On each of a quadcopter's four arms a motor needs a flat, level seat, which makes 800 seats a year. With the origin on the motor's axis and X along the arm, the seat rests on two clamps, 53 mm wide and 6 mm long, at X ±61.5, each with two M3 screws at Y ±23, and its underside is 6 mm above a 36 mm tube. The motor is up to 60 mm across, has a 25 mm boss below its face and four M3 or M4 screws at 90° on any circle from 44 to 56 mm, and lifts with 49 N; its leads have to be tied down nearby, and mass at the arm's end should be low.

The seat is a small bridge, loaded at its middle. With the motor's screws on the smallest circle, 24.5 N x 45.9 mm = 1.1 N m bends it. The narrowest section is 33 mm wide, beside the centre hole, and in 2 mm sheet it sees 51 MPa. Twill carbon stands 500 MPa and weighs about 24 g here.

The plate is 134 x 70 mm: wider than the motor, and 2.5 mm longer than the clamps at each end. A 30 mm hole clears the boss. Four slots, 4.2 mm wide, run out along the diagonals, so one plate suits every bolt circle in the range. Two more lie along the arm.

Routing makes the slots at no extra setting, so rows of 16 x 3.5 mm slots for cable ties come with it.

CAD program (OpenSCAD, mm):

```openscad
// Motor plate.

$fn = 96;

TIP_CLAMP_PITCH = 123;
M3_CLEAR = 3.4;
CLAMP_SCREW_PITCH = 46;
PLATE_T = 2;
SLOT_W = 3.5;
TIE_SLOT_L = 16;
MOTOR_PLATE_L = 134;
MOTOR_PLATE_W = 70;
MOTOR_PLATE_R = 3;
MOTOR_HOLE_D = 30;
MOTOR_PCD = [44, 56];                // bolt circles of an outrunner's cross mount, M3 or M4
MOTOR_SLOT_W = 4.2;
MOTOR_SLOT_ANGLES = [0, 45, 135, 180, 225, 315];
END_SLOT_X = 44.5;
END_SLOT_PITCH = 11.3;
END_SLOT_COUNT = 5;
SIDE_SLOT_Y = 25.5;

// A point in all four quarters.
function mirrored(x, y) = [[x, y], [-x, y], [-x, -y], [x, -y]];

TIP_SCREWS = mirrored(TIP_CLAMP_PITCH / 2, CLAMP_SCREW_PITCH / 2);

// A slot along x, by the distance between the centres of its ends.
module slot(pitch, width) {
    hull()
        for (x = [-pitch / 2, pitch / 2])
            translate([x, 0])
                circle(d = width);
}

module tie_slot() {
    slot(TIE_SLOT_L - SLOT_W, SLOT_W);
}

linear_extrude(height = PLATE_T)
    difference() {
        offset(r = MOTOR_PLATE_R)
            square([MOTOR_PLATE_L - 2 * MOTOR_PLATE_R, MOTOR_PLATE_W - 2 * MOTOR_PLATE_R], center = true);

        circle(d = MOTOR_HOLE_D);

        for (a = MOTOR_SLOT_ANGLES)
            rotate(a)
                translate([(MOTOR_PCD[0] + MOTOR_PCD[1]) / 4, 0])
                    slot((MOTOR_PCD[1] - MOTOR_PCD[0]) / 2, MOTOR_SLOT_W);

        for (x = [-END_SLOT_X, END_SLOT_X], i = [0 : END_SLOT_COUNT - 1])
            translate([x, (i - (END_SLOT_COUNT - 1) / 2) * END_SLOT_PITCH])
                tie_slot();

        for (y = [-SIDE_SLOT_Y, SIDE_SLOT_Y])
            translate([0, y])
                tie_slot();

        for (p = TIP_SCREWS)
            translate(p)
                circle(d = M3_CLEAR);
    }
```
